Each suction cup of a gripper stands on a sprung stem in a round brass sleeve. This part joins the sleeve to a rail and lets a fitter set its position. Datum: the sleeve's axis, at the height of the rail's top face.

- Sleeve: 19.97 mm in diameter, 56 mm long, upright. It must slide and turn when slackened, and hold when tightened with a hand key.
- Rail: 25 mm wide. Its axis is to be set anywhere from 25 to 85 mm from the datum.
- A nut bar in the rail has two M5 threads, 12.5 mm apart along the rail. The slot's floor is 8.7 mm down. The M5 x 16 screws sit on a shared washer 1 mm thick.
- Loads at the cup: 20 N along the axis, and 10 N across it, 165 mm above this part.
- Yearly need: 900.

Two settings have to come free separately, so the bracket has a slit clamp at one end and two long slots in its arm. It is milled and bored from 6061-T6, slit last, then anodised.

The arm is 7 mm thick. With the washer, the M5 x 16 screws then end 8 mm down, 0.7 mm clear of the slot's floor. The slots are 5.5 mm wide and leave 16 mm of the 27 mm width, a section modulus of 131 mm³. At full reach, with the side load in line with the arm, the two loads together give about 24 MPa.

The clamp is 10 mm thick for more grip and hangs 3 mm below the rail's top. Its step, 12.5 mm from the axis, meets the rail's side at the shortest setting.

The bore is 20 mm. An M5 cross screw, 15.5 mm from the axis, closes the 1.5 mm slit; it runs free in one lug and threads into the other.

The model, in build123d:

```python
"""Bracket. z = 0 lies on the rail; the arm runs to +x, and the clamp screw enters from -y."""

from build123d import *

UP = (Align.CENTER, Align.CENTER, Align.MIN)
DOWN = (Align.CENTER, Align.CENTER, Align.MAX)
M5 = (5, 0.8, 4.2)
CLEAR_M5 = 5.5
LEAD_IN = 0.4  # chamfer on the bore's upper edge
BRACKET_WIDTH, BRACKET_THICK, BRACKET_LENGTH, BRACKET_CORNER = 27, 7, 96, 6
CLAMP_BORE, CLAMP_THICK, CLAMP_STEP = 20, 10, 12.5
LUG_X, SLIT = 15.5, 1.5  # the clamp screw takes 2.5 N m; where another rail crosses in front of its head, a ball-end key reaches it from under that rail at 15 degrees
SLOT_PITCH, SLOT_FROM, SLOT_TO = 12.5, 20, 85

lug_z = BRACKET_THICK - CLAMP_THICK / 2
with BuildPart() as part:
    with BuildSketch(Plane.XZ):
        with Locations((0, BRACKET_THICK)):
            Rectangle(BRACKET_LENGTH, BRACKET_THICK, align=(Align.MIN, Align.MAX))
        with Locations((-LUG_X, lug_z)):
            Rectangle(LUG_X + CLAMP_STEP, CLAMP_THICK, align=(Align.MIN, Align.CENTER))
            Circle(CLAMP_THICK / 2)
    extrude(amount=BRACKET_WIDTH / 2, both=True)
    fillet(part.edges().filter_by(Axis.Z).group_by(Axis.X)[-1], BRACKET_CORNER)
    with BuildSketch():
        Circle(CLAMP_BORE / 2)
        with Locations(((SLOT_FROM + SLOT_TO) / 2, 0)), GridLocations(0, SLOT_PITCH, 1, 2):
            SlotCenterToCenter(SLOT_TO - SLOT_FROM, CLEAR_M5)
    extrude(amount=CLAMP_THICK, both=True, mode=Mode.SUBTRACT)
    chamfer(part.edges().filter_by(GeomType.CIRCLE).filter_by(lambda e: abs(e.radius - CLAMP_BORE / 2) < 0.01).group_by(Axis.Z)[-1], LEAD_IN)
    with Locations((-LUG_X, 0, lug_z)):
        Box(2 * LUG_X, SLIT, 2 * CLAMP_THICK, mode=Mode.SUBTRACT)
    with Locations(Plane.XZ.shift_origin((-LUG_X, 0, lug_z))):
        Cylinder(CLEAR_M5 / 2, BRACKET_WIDTH, align=UP, mode=Mode.SUBTRACT)
        Cylinder(M5[0] / 2, BRACKET_WIDTH, align=DOWN, mode=Mode.SUBTRACT)

result = part.part
```
